On each side of the robot's mast, a socket takes the bar that carries an arm. Distances run outward from the mast's centre along the shoulder axis.

The socket stands on a 5 mm steel cheek, 70 mm wide, from 45 to 50 mm; its hole will be made to suit. The bar's nose is 31.7 mm in diameter from 50 to 92 mm, where the bar steps up to 34 mm. It has M6 threads at 61 and 79 mm, facing the back of the robot, where the only access is.

The bar is pushed in from outside through the body skin, with the socket out of sight. Before that, the skin is lowered over the mast, so everything must pass a round opening of 220 mm.

A visitor pulling the arm puts 43 N m on the socket, in bending or in twist. 24 a year.

Tube of 38 × 3 mm gives a 32 mm bore, 0.3 mm over the bar's nose, so the bar slides in by hand. It is S235, to weld into the steel cheek.

The socket is 47 mm long, from the cheek's inner face to the step of the bar. Its outer corner lies 94 mm from the mast's centre, inside the 110 mm opening radius. The mouth has a 0.8 mm lead-in, since the bar is offered up blind.

In bending, 43 N m gives 16 MPa. In twist, the two screws share 43 / 0.016 = 2.7 kN. Their seat is a milled flat, 1 mm deep, that leaves 2 mm of wall, so each screw bears with about 110 MPa.

Two 6.6 mm holes go through that one wall only. Tightening the screws draws the bar against it and takes out the play.

The model, in FreeCAD:

```python
"""Shoulder socket. z runs outward from the cheek's inner face, 45 mm from the mast's centre; -y, here called FRONT, looks to the robot's back."""

import FreeCAD as App
import Part
from FreeCAD import Vector

CLEAR = {3: 3.4, 4: 4.5, 5: 5.5, 6: 6.6, 8: 9}  # ISO 273 clearance holes
CHEEK_X = 45
SOCKET_D, SOCKET_WALL, SOCKET_L, SOCKET_FLAT, SOCKET_FLAT_L, BAR_SCREW_X = 38, 3, 47, 18, 38, (61, 79)
LEAD_IN = 0.8
FRONT = Vector(0, -1, 0)


def tube(outer, inner, length):
    return Part.makeCylinder(outer / 2, length).cut(Part.makeCylinder(inner / 2, length))


SOCKET_SCREWS = [x - CHEEK_X for x in BAR_SCREW_X]

socket = tube(SOCKET_D, SOCKET_D - 2 * SOCKET_WALL, SOCKET_L)
rims = [e for e in socket.Edges if isinstance(e.Curve, Part.Circle) and abs(e.CenterOfMass.z - SOCKET_L) < 1e-4]
socket = socket.makeChamfer(LEAD_IN, [min(rims, key=lambda e: e.Curve.Radius)])

# seat of the two screws that draw the bar against this wall
seat = Part.makeBox(
    SOCKET_D, SOCKET_D, SOCKET_FLAT_L,
    Vector(-SOCKET_D / 2, -SOCKET_FLAT - SOCKET_D, SOCKET_L - SOCKET_FLAT_L),
)
socket = socket.cut(seat)

for z in SOCKET_SCREWS:
    hole = Part.makeCylinder(CLEAR[6] / 2, 2 * SOCKET_WALL, Vector(0, -SOCKET_FLAT, z), FRONT * -1)
    socket = socket.cut(hole)

result = socket.removeSplitter()
Part.show(result)
```
